- Job: plain bearing at one end of the wheel that guides and tensions a crawler track. Two sit in each wheel, on a fixed shaft.
- Datum: the wheel's middle plane. The hub is bored 85 right through and ends at 95. The bush seats at 81, on the floor of a recess 130 across.
- The fixed yoke's face lies at 96. A face seal, 102 inside, fills the space between 81 and 96.
- Shaft diameter 70.06. Its 6 mm oil hole opens at 14 from the middle plane and must stay free.
- Load: 137 kN of chain force at full recoil, shared by two bushes. Steering adds side thrust towards the yoke.
- Speed: about 25 rpm, only while the machine travels.
- The hub is filled with oil and sealed; outside is mud and stone dust.
- 160 a year.

Each bush carries 69 kN at a rubbing speed below 0.1 m/s, in oil. That suits phosphor bronze, turned in one piece.

The body goes 60 mm into the hub and ends 21 from the middle plane, so the oil hole, whose edge is at 17, stays open. Leaving out the end chamfer and the flange, the pressure is 69,000 / (70 × 58.5) = 17 MPa.

The outside is 85.08 for a press fit in the 85 bore. The bore is turned to 70.25, which leaves 0.19 on the shaft before pressing closes it a little. A 1.5 mm chamfer leads the bush in.

Side thrust needs a face, so the outer end carries a flange of 98 diameter, 2 mm clear of the seal all round. It is 14.7 thick in a 15 mm space, which leaves 0.3 mm of end play at each side of the wheel.

CAD program (build123d, mm):

```python
"""Idler bush. z = 0 is its seat on the hub, 81 from the wheel's middle plane; z points to the yoke."""

from build123d import *

IDLER_BUSH_D = 85
IDLER_RECESS = 81
YOKE_GAP = 96
IDLER_BUSH_BORE, IDLER_BUSH_LENGTH, IDLER_BUSH_FLANGE_D = 70.25, 60, 98
PRESS = 0.04


def discs(diameter, spots=((0, 0),), mode=Mode.ADD):
    with Locations(*spots):
        Circle(diameter / 2, mode=mode)


def holes(diameter, spots=((0, 0),)):
    discs(diameter, spots, Mode.SUBTRACT)


# runs in oil; its flange takes the side thrust
with BuildPart() as part:
    with BuildSketch():
        discs(IDLER_BUSH_FLANGE_D)
        holes(IDLER_BUSH_BORE)
    extrude(amount=YOKE_GAP - IDLER_RECESS - 0.3)
    with BuildSketch():
        discs(IDLER_BUSH_D + 2 * PRESS)
        holes(IDLER_BUSH_BORE)
    extrude(amount=-IDLER_BUSH_LENGTH)
    chamfer(part.edges().group_by(Axis.Z)[0], 1.5)

result = part.part
```
